- Closes one slot of a motor's stator, so that the wires can't come out or touch the iron at the slot's mouth.
- Slot: opens outward through a gap 2.2 mm wide. Under this gap it is 11.8 mm wide, and it narrows inward.
- Slot liner: film of 0.25 mm on the slot's floor and both sides, but not under the mouth. It stands out 2.5 mm at each end of the 25 mm core.
- Wires: fill the rest of the slot, so every bit of thickness costs copper.
- Supply up to 220 V; winding up to 120 °C, varnished and baked afterwards.
- It is pushed in along the slot.
- 240,000 a year, twelve to a motor.

The liner leaves the slot's roof bare, and a flat strip would leave a path to the iron at both edges. So I make a channel: a web under the mouth and two legs that lap the liner from inside, 2.5 mm deep overall.

Polyester film of 0.25 mm, the same thickness as the liner, insulates well enough and takes little room from the copper. It is cut on a steel-rule die, cheap for 240,000 pieces a year, and the legs are formed hot so that they keep their angle. The bends are 0.3 mm inside.

The web is 11.0 mm wide over the bends and fits between the liner's sides, so it can't slip through the 2.2 mm mouth. The length is 30 mm, to end flush with the liner at both ends. Varnish then bonds it in place.

The part in FreeCAD (millimetres):

```python
"""Slot wedge."""

import FreeCAD as App
import Part
from FreeCAD import Vector
from math import cos, pi, radians, sin, tan

STACK_Z, STACK_H = 41, 25  # the core's lower end and length; the wedge is drawn in its place, with the motor's axis on Z
SLOTS = 12
TOOTH_W = 5
SLOT_FLOOR = 25.5
SLOT_ROOF = 31.7
SLOT_FLARE = radians(180 / SLOTS)
SLOT_R = (SLOT_FLOOR * sin(SLOT_FLARE) - TOOTH_W / 2) / (1 - sin(SLOT_FLARE))
LINER_T, WEDGE_T, WEDGE_LAP, WEDGE_BEND, CUFF = 0.25, 0.25, 2.5, 0.3, 2.5


def slot_section(inset, roof, corner):
    """A stator slot between parallel-sided teeth, less a lining."""
    x, y = SLOT_FLOOR + SLOT_R - (SLOT_R - inset) * sin(SLOT_FLARE), (SLOT_R - inset) * cos(SLOT_FLARE)

    # centre of the rounded corner, and the points where its arc starts, turns and ends
    cx = roof - corner
    cy = cx * tan(SLOT_FLARE) - (TOOTH_W / 2 + inset + corner) / cos(SLOT_FLARE)
    turn = pi / 2 + SLOT_FLARE
    (x1, y1), (x2, y2), (x3, y3) = [
        (cx + corner * cos(a), cy + corner * sin(a)) for a in (0, turn / 2, turn)
    ]

    edges = [
        Part.LineSegment(Vector(x, -y, 0), Vector(x3, -y3, 0)),
        Part.Arc(Vector(x3, -y3, 0), Vector(x2, -y2, 0), Vector(x1, -y1, 0)),
        Part.LineSegment(Vector(x1, -y1, 0), Vector(x1, y1, 0)),
        Part.Arc(Vector(x1, y1, 0), Vector(x2, y2, 0), Vector(x3, y3, 0)),
        Part.LineSegment(Vector(x3, y3, 0), Vector(x, y, 0)),
        Part.Arc(Vector(x, y, 0), Vector(SLOT_FLOOR + inset, 0, 0), Vector(x, -y, 0)),
    ]
    return Part.Face(Part.Wire([e.toShape() for e in edges]))


def wedge_section():
    """A channel under the slot's roof, whose legs lap the liner from inside."""
    wedge = slot_section(LINER_T, SLOT_ROOF, WEDGE_BEND + WEDGE_T)
    wedge = wedge.cut(slot_section(LINER_T + WEDGE_T, SLOT_ROOF - WEDGE_T, WEDGE_BEND))
    below = Part.makePlane(SLOT_ROOF - WEDGE_LAP, 2 * SLOT_ROOF, Vector(0, -SLOT_ROOF, 0))
    return wedge.cut(below).Faces[0]


wedge = wedge_section().translated(Vector(0, 0, STACK_Z - CUFF))
wedge = wedge.extrude(Vector(0, 0, STACK_H + 2 * CUFF))

result = wedge
Part.show(result)
```
